A vacuum hose of 25 mm and a 7 mm cable run through the middle of a robot's greased wrist gears, and this sleeve keeps grease and hose apart. Positions are along its axis from the hand bearing's seat, positive toward the hand. It turns with a bevel wheel, which has a 57 mm bore from −47 to 3, and passes a flange with the same bore from 11 to 26. A spigot on the hand reaches back to 23. A lip seal for a 55 mm shaft sits from −54 to −49, and the housing, a casting with a drafted end, ends at −58 to −57.3 round its 57 mm hole. It turns at up to 400°/s; 100 are needed a year.

The seal asks for a hard, smooth surface, and the hose asks for as much bore as possible. I turn the sleeve from 6061 tube and hard-anodise it for the seal. At 400°/s the lip slides at only 0.19 m/s, which that surface can take.

The body is 56.94 mm and is bonded into the bevel wheel. Behind the wheel it steps down to 55 mm for the seal, with a chamfer at the end for the lip. That chamfer comes down only to 53.4 mm, where a 55 mm seal asks for about 51, so by itself it could let the lip be cut when the sleeve goes in. Turned down to 51 mm, the end would be an edge only 0.5 mm thick round the bore. So I have the sleeve fitted with a plug in its tail, which carries the taper on from 53.4 to 51 mm and is drawn out at the rear afterwards. The tail ends at −60, 2 mm outside the housing, so that grease that creeps past drips off. If it ended at −58, level with the housing's rearmost edge, the grease could spread over the housing. The front ends at 22.5, which leaves 0.5 mm to the hand's spigot.

The bore is 50 mm, which leaves a 2.5 mm wall at the seal. Hose and cable lie side by side in it, and both its edges are chamfered against chafing.

The model, in build123d:

```python
"""Wrist liner. Bonded into the bevel wheel. Its tail runs in the J6 seal, so that the grease stays in the head and off hose and cable."""

import math
from build123d import *

SLIP = 0.06  # comes off a pilot's diameter
HERE = Location()
FLANGE_X = 90
HOLLOW = 57  # bore through forearm and wrist
SPIGOT = 3  # the length of the pilots that centre J6
HEAD_REAR = 8
HEAD_FRONT = 64
HEAD_FLOOR = 15
J6_SEAL = (55, 63, 5)
LINER_BORE = 50


def outline(corners, plane=Plane.XY):
    """A face through corners (x, y) or (x, y, radius)."""
    ends = []
    for before, corner, after in zip([corners[-1], *corners], corners, [*corners[1:], corners[0]]):
        at, radius = Vector(*corner[:2]), corner[2] if len(corner) > 2 else 0
        back, ahead = ((Vector(*other[:2]) - at).normalized() for other in (before, after))
        half = math.acos(max(-1, min(1, back.dot(ahead)))) / 2
        reach = radius / math.tan(half) if radius else 0
        ends.append((at + back * reach, at + (back + ahead).normalized() * (radius / math.sin(half) - radius) if radius else None, at + ahead * reach))
    edges = []
    for (start, middle, end), following in zip(ends, [*ends[1:], ends[0]]):
        if middle is not None:
            edges.append(Edge.make_three_point_arc(start, middle, end))
        if (following[0] - end).length > 1e-6:
            edges.append(Edge.make_line(end, following[0]))
    return plane * Face(Wire(edges))


def turned(profile, place=HERE, mode=Mode.ADD):
    """Revolves a profile of (radius, height) about the z axis of a place."""
    plane = Plane(place)
    revolve(outline(profile, Plane(plane.origin, x_dir=plane.x_dir, z_dir=-plane.y_dir)), Axis(plane.origin, plane.z_dir), mode=mode)


def turning(profile):
    with BuildPart() as piece:
        turned(profile)
    return piece.part


r, tail, bore = (HOLLOW - SLIP) / 2, J6_SEAL[0] / 2, LINER_BORE / 2
# The tail stands 2 mm out of the housing, so that grease drips off. For fitting, a plug carries its taper on to 51 mm, to spare the seal's lip.
rear, step, front = HEAD_REAR - HEAD_FRONT - 4, HEAD_FLOOR - HEAD_FRONT + 2, FLANGE_X - HEAD_FRONT - SPIGOT - 0.5

result = turning([(bore + 0.8, rear), (tail - 0.8, rear), (tail, rear + 2), (tail, step), (r, step + 1), (r, front - 0.5), (r - 0.5, front), (bore + 1, front), (bore, front - 1), (bore, rear + 0.8)])
```
